- Holds the right-hand edge of an upright tablet against a flat board, with the screen free. Datum: the tablet's centre, x to the right, y up, z out from the board.
- Tablet: 160 x 230 x 7.5, corners R10, 0.46 kg; foam keeps its back at z = 1.
- Top edge: a plug 11 wide at x = 22.5. Bottom edge: a microphone 11 wide at x = 19 and keys from x = 33 to 55. All must stay free.
- Two other holders cover the edge left of x = 12.
- The board has 3.9 mm holes at (87, ±30) and (87, ±95); 3.5 mm tapping screws for plastics enter 7 mm from behind.
- A name card begins at x = 109.
- People press and tug at the screen; the surface is wiped with disinfectant.
- 50 a year.

The strip must trap the tablet without covering its plug or keys. It is routed from 10 mm PVC, which is white throughout and needs no paint.

A pocket 8.5 mm deep takes the tablet and its foam gap, with 0.3 mm of play round the edge. What is left above it is a lip 1.5 mm thick that reaches 1.5 mm over the glass, so the tablet cannot come out forwards.

The strip starts at x = 33 on top, 5 mm clear of the plug, runs down the right side and ends at x = 59 below, 4 mm past the keys. Its outer edge is at x = 94, with 25 mm corners. The four screw pilots lie about midway in the 13.7 mm wide side and stop 1.6 mm under the face, so no fixing shows.

The model, in CadQuery:

```python
"""Side frame."""

import cadquery as cq

TRIM = 10
TABLET = (160, 230, 7.5)
TABLET_R = 10
FRAME, FRAME_R, FRAME_LIP, TABLET_PLAY = (188, 259), 25, 1.5, 0.3  # the lip keeps the tablet captive
TOP_GAP, BOTTOM_GAP = (12, 33), (12, 59)
FRAME_SCREWS = [(87, 95), (87, 30), (87, -30), (87, -95)]  # from the tablet's centre
TABLET_PAD_GAP = 1
PILOT = 2.8
PILOT_DEPTH = 7.6


def drilled(diameter, depth):
    """A blind hole with its drill point, from the origin toward +z."""
    return (
        cq.Workplane("XZ")
        .polyline([(0, 0), (diameter / 2, 0), (diameter / 2, depth), (0, depth + 0.3 * diameter)])
        .close()
        .revolve(360, (0, 0), (0, 1))
        .val()
    )


def tablet_block(grow, height):
    return (
        cq.Workplane("XY")
        .rect(TABLET[0] + 2 * grow, TABLET[1] + 2 * grow)
        .extrude(height)
        .edges("|Z")
        .fillet(TABLET_R + grow)
    )


# the stretch from the top gap round the right side to the bottom gap
stretch = (
    cq.Workplane("XY")
    .polyline([
        (TOP_GAP[1], 0),
        (TOP_GAP[1], FRAME[1]),
        (FRAME[0], FRAME[1]),
        (FRAME[0], -FRAME[1]),
        (BOTTOM_GAP[1], -FRAME[1]),
        (BOTTOM_GAP[1], 0),
    ])
    .close()
    .extrude(TRIM)
)

pilot = drilled(PILOT, PILOT_DEPTH)
pilots = cq.Workplane("XY").pushPoints(FRAME_SCREWS).eachpoint(lambda loc: pilot.moved(loc))

strip = (
    cq.Workplane("XY")
    .rect(*FRAME)
    .extrude(TRIM)
    .edges("|Z")
    .fillet(FRAME_R)
    .cut(tablet_block(-FRAME_LIP, TRIM))
    .intersect(stretch)
    .cut(tablet_block(TABLET_PLAY, TABLET_PAD_GAP + TABLET[2]))
    .cut(pilots)
)

result = strip
```
